Two thin shells form a streamlined pylon between an aircraft's body and its wing. They butt together along the leading edge, and the butt joint alone has no strength. Design a piece that joins them there.

- Shells: polycarbonate, 1 mm, meeting at the centre plane.
- Outside section: symmetric four-digit aerofoil, 31 thick, plus a wedge that grows from nothing at the nose to 3.2 at the trailing edge. Its leading edge is upright, at x 0. The chord is 241 at the deck (z 0) and 222 at the top (z 151).
- Inside, an upright crosses the pylon with its front face at x 14, and a rib closes the top from z 145.
- The second shell has an opening from x 37 to 143 and from z 48 to 126, whose cover bears no load. A frame inside closes the section ahead of it at x 34 and behind it at x 146.
- The deck closes the bottom.

When a wing tip snags, the pylon is twisted about the vertical by up to 27 N m. The piece goes in after the first shell and before the second. It stays dry apart from some rain. 400 a year.

Twisting sends a shear flow round the closed section. Above and below the opening, with about 5,100 mm² enclosed, 27 N m gives 27,000 / (2 × 5,100) = 2.6 N per mm of seam. Beside the opening only the cells ahead of it and behind it are closed, with about 650 and 1,100 mm². An equal flow round both is 27,000 / (2 × 1,750) = 7.7 N per mm, which governs. The strip must pass that from one shell to the other.

It is a curved lining, 0.9 thick, that follows both shells from inside with 0.05 for glue. The shear in it is 7.7 / 0.9 = 8.6 MPa, about a third of what PA12 bears. It reaches back to x 11, so each shell gets more than 10 mm of bond, which sees under 0.8 MPa. It ends 3 mm short of the upright.

The section changes with height because the chord shortens. Bent sheet would not follow that tight nose closely, so the strip is sintered from PA12, which gives the exact curve.

It is 144 tall, from 1 mm above the deck to the rib's underside. Bonded to the first shell, it stands out past the seam and guides the second one on.

The part in CadQuery (millimetres):

```python
"""Pylon nose strip. Laps the seam in the leading edge, which stands at x 295 here; the deck is at z 98."""

import cadquery as cq

Z = cq.Vector(0, 0, 1)
GLUE = 0.05
DECK = 98
WING_Z = 255
PYLON_LE, PYLON_TE, PYLON_TE_TOP, PYLON_T, PYLON_EDGE, PYLON_WALL = 295, 536, 516, 31, 3.2, 1.0
SADDLE_T = 6
PYLON_TOP = WING_Z - SADDLE_T
PYLON_FRAME_T = 0.9
NOSE_LAP = 11


def foil(front, rear, thick, edge, inset=0.0):
    """Points of a symmetric four-digit aerofoil with a blunt trailing edge, or its inside at inset."""
    def rim(t):
        shape = 0.2969 * t ** 0.5 - 0.126 * t - 0.3516 * t ** 2 + 0.2843 * t ** 3 - 0.1036 * t ** 4
        return cq.Vector(front + (rear - front) * t, 5 * thick * shape + edge * t / 2)
    last = 0.9 if inset > edge / 2 else 1 - inset / (rear - front)
    upper = [rim(t) + (rim(t + 1e-4) - rim(t)).normalized().cross(Z) * inset for t in (last * (k / 10) ** 2 for k in range(1, 11))]
    return [*((p.x, p.y) for p in upper[::-1]), (front + inset, 0), *((p.x, -p.y) for p in upper)]


def pylon_edge(z):
    """x of the pylon's trailing edge at height z."""
    return PYLON_TE + (PYLON_TE_TOP - PYLON_TE) * (z - DECK) / (WING_Z - DECK)


def pylon_section(z, inset=0.0):
    return foil(PYLON_LE, pylon_edge(z), PYLON_T, PYLON_EDGE, inset)


def pylon_body(low, high, inset=0.0):
    bottom, top = pylon_section(low, inset), pylon_section(high, inset)
    return (
        cq.Workplane("XY", origin=(0, 0, low))
        .spline(bottom, parameters=list(range(len(bottom))))
        .close()
        .workplane(offset=high - low)
        .spline(top, parameters=list(range(len(top))))
        .close()
        .loft()
    )


def pylon_lining(low, high):
    """A thin wall that is bonded to the inside of both shells."""
    outside = pylon_body(low, high, PYLON_WALL + GLUE)
    room = pylon_body(low - 1, high + 1, PYLON_WALL + GLUE + PYLON_FRAME_T)
    return outside.cut(room)


lining = pylon_lining(DECK + 1, PYLON_TOP - SADDLE_T)
nose = cq.Workplane("XY").box(NOSE_LAP, 60, 300, centered=(False, True, False)).translate((PYLON_LE, 0, 0))

result = lining.intersect(nose)
```
